Hinge between the thread take-up lever and its rocker in a sewing head.

- Datum: the lever's front face.
- Lever: aluminium, 8 mm thick, with a 5 mm hole. The pin is fixed in it.
- Rocker: bronze, 5 mm thick, bore 6, in front of the lever. It must swing freely with about 0.2 mm of end play, and the pin has to keep it on.
- A crank turns only 0.1 mm behind the lever's rear face, so nothing may stand out there.
- A rod works in the rocker's plane; stay within the rocker's 11 mm round eye.
- Load: allow 100 N, reversing, at up to 3,000 turns a minute. The rocker swings about 68°.
- Oiled by wick. 300 a year.

With a crank 0.1 mm behind the lever, there is no room for a nut or a clip. The pin is therefore pressed in from the front, and its own head keeps the rocker on. It is turned complete from 42CrMo4, a hard partner for the bronze.

The journal is 5.96 mm across for the 6 mm bore and 5.2 mm long for a 5 mm rocker, which sets the 0.2 mm of end play. Its shoulder stops against the lever, so the press depth needs no gauge.

The shank is 5.03 mm for the 5 mm hole. At 7 mm long it ends 1 mm below the lever's rear face.

The load acts 2.6 mm from the lever, so the shank bends at 100 × 2.6 / 12.5 = 21 MPa. The head is 9 mm across and 1.5 thick, inside the rocker's 11 mm eye.

CAD program (CadQuery, mm):

```python
"""Rocker pin. z runs to the rear from the face under the head; the lever's front face, the brief's datum, lies at z = 5.2."""

import cadquery as cq

RUN = 0.04
TIGHT = 0.03
FLOAT = 0.1
LEAD = 0.4
ROCKER_T = 5

step = ROCKER_T + 2 * FLOAT
pin = (
    cq.Workplane("XY", origin=(0, 0, -1.5))
    .circle(9 / 2)
    .extrude(1.5)
    .faces("<Z")
    .edges()
    .chamfer(LEAD)
    .faces(">Z")
    .workplane()
    .circle((6 - RUN) / 2)
    .extrude(step)
    .faces(">Z")
    .workplane()
    .circle((5 + TIGHT) / 2)
    .extrude(7)
    .faces(">Z")
    .edges()
    .chamfer(LEAD)
)

result = pin
```
